A flat steel side link bends the tip of an artificial thumb. Its rear end needs a pivot on the side of an aluminium bracket, and this part is that pivot. 100 a year.

- Bracket: the cheek is 2.55 mm thick. A moving drive housing passes close behind it, so nothing may stick out there. The hole can be made to suit.
- Link: 1.2 mm thick, bore 2.55 mm with 0.2 mm bevels. It turns freely, must not come off and needs a little side play.
- The link pulls sideways with 320 N when someone leans on the open thumb's pad with 100 N: that load acts 20 mm from the tip's joint, the link only 6.2 mm.
- Outside, a soft cover moves 3.5 mm from the bracket's face.
- The pivot moves with every grip, and grease is renewed only at service.

A screw would need a thread in 2.5 mm of aluminium and could work loose as the link turns. A plain headed stud, pressed in, has neither problem. Turned phosphor bronze runs well against the steel link when grease is short.

Shank and journal share one diameter, 2.5 mm. The link's centre sits about 0.8 mm off the bracket, and 1 mm when the link lies against the head. There 320 N bends the stud with 320 N mm: 209 MPa, about half of the 400 MPa or so at which hard-drawn phosphor bronze yields. Soft bar won't do. The shank is 2.5 mm long and ends just inside the cheek, clear of the housing. Its end is bevelled to start in the hole.

The neck is 1.6 mm long, which gives the 1.2 mm link 0.4 mm of side play. The head is 4.2 mm across, so it overlaps the bore by 0.8 mm all round, and it is 0.8 mm thick. The stud stands 2.4 mm off the bracket, under the cover's 3.5 mm.

The part in FreeCAD (millimetres):

```python
"""Link stud."""

import FreeCAD as App
import Part
from FreeCAD import Vector

THUMB_LINK_THICK = 1.2
STUD_D = 2.5
STUD_HEAD = 4.2
BRACKET_STUD = 2.5


def turned(profile):
    """Revolves a profile of (x, diameter) about x."""
    points = [Vector(x, d / 2, 0) for x, d in profile]
    face = Part.Face(Part.makePolygon(points + points[:1]))
    return face.revolve(Vector(0, 0, 0), Vector(1, 0, 0), 360)


STUD_NECK = THUMB_LINK_THICK + 0.4


def stud_profile(shank):
    return [(-shank, 0), (-shank, STUD_D - 0.4), (0.3 - shank, STUD_D), (STUD_NECK, STUD_D), (STUD_NECK, STUD_HEAD), (STUD_NECK + 0.6, STUD_HEAD), (STUD_NECK + 0.8, STUD_HEAD - 0.4), (STUD_NECK + 0.8, 0)]


shank = BRACKET_STUD

stud = turned(stud_profile(shank))

result = stud
Part.show(result)
```
